A drone lands on two tubular skids, often on car roofs and paving. Design the soft cover for the outer end of a skid; each skid has two such ends, so 200 covers a year.

The skid is a 25 mm tube. Counting from its middle, the leg's fitting ends at 98 mm and the tube at 330 mm. The fitting is 30 mm across and must not be the first thing to touch the ground. Nothing limits the cover beyond the tube's end.

Standing, one cover carries about 20 N. Users should be able to replace it without tools or glue. It meets rain, grit and sun.

Foam tube is sold by length, so the cover is a piece cut from it and nothing more.

The bore is 24.5 mm on a 25 mm skid. That slight stretch holds it in place, and it still pulls off by hand.

The outside is 35 mm, which makes a wall of 5.25 mm. The foam then stands 2.5 mm lower than the 30 mm fitting and touches the ground first.

It is 234 mm long. It butts against the fitting at 98 mm and ends at 332, 2 mm past the tube, so the sawn metal edge is covered and can't scratch a roof.

CAD program (build123d, mm):

```python
"""End sleeve. z runs outward along the skid from the fitting's end, 98 mm from the skid's middle."""

from build123d import *

CLEAR = {2: 2.4, 3: 3.4, 4: 4.5, 6: 6.6}
SKID_L = 664
FOAM_D = 35
FOAM_WALL = 5.25
LEG_Y = 78
TEE_L = 40
FOAM_END_L = SKID_L / 2 - LEG_Y - TEE_L / 2
length = FOAM_END_L
d = FOAM_D
wall = FOAM_WALL
length = length
cross_hole = None

with BuildPart() as tube:
    with BuildSketch():
        Circle(d / 2)
        Circle(d / 2 - wall, mode=Mode.SUBTRACT)
    extrude(amount=length)
    if cross_hole:
        with Locations(Plane.YZ * Pos(0, cross_hole)):
            Cylinder(CLEAR[3] / 2, 2 * d, mode=Mode.SUBTRACT)

result = tube.part
```
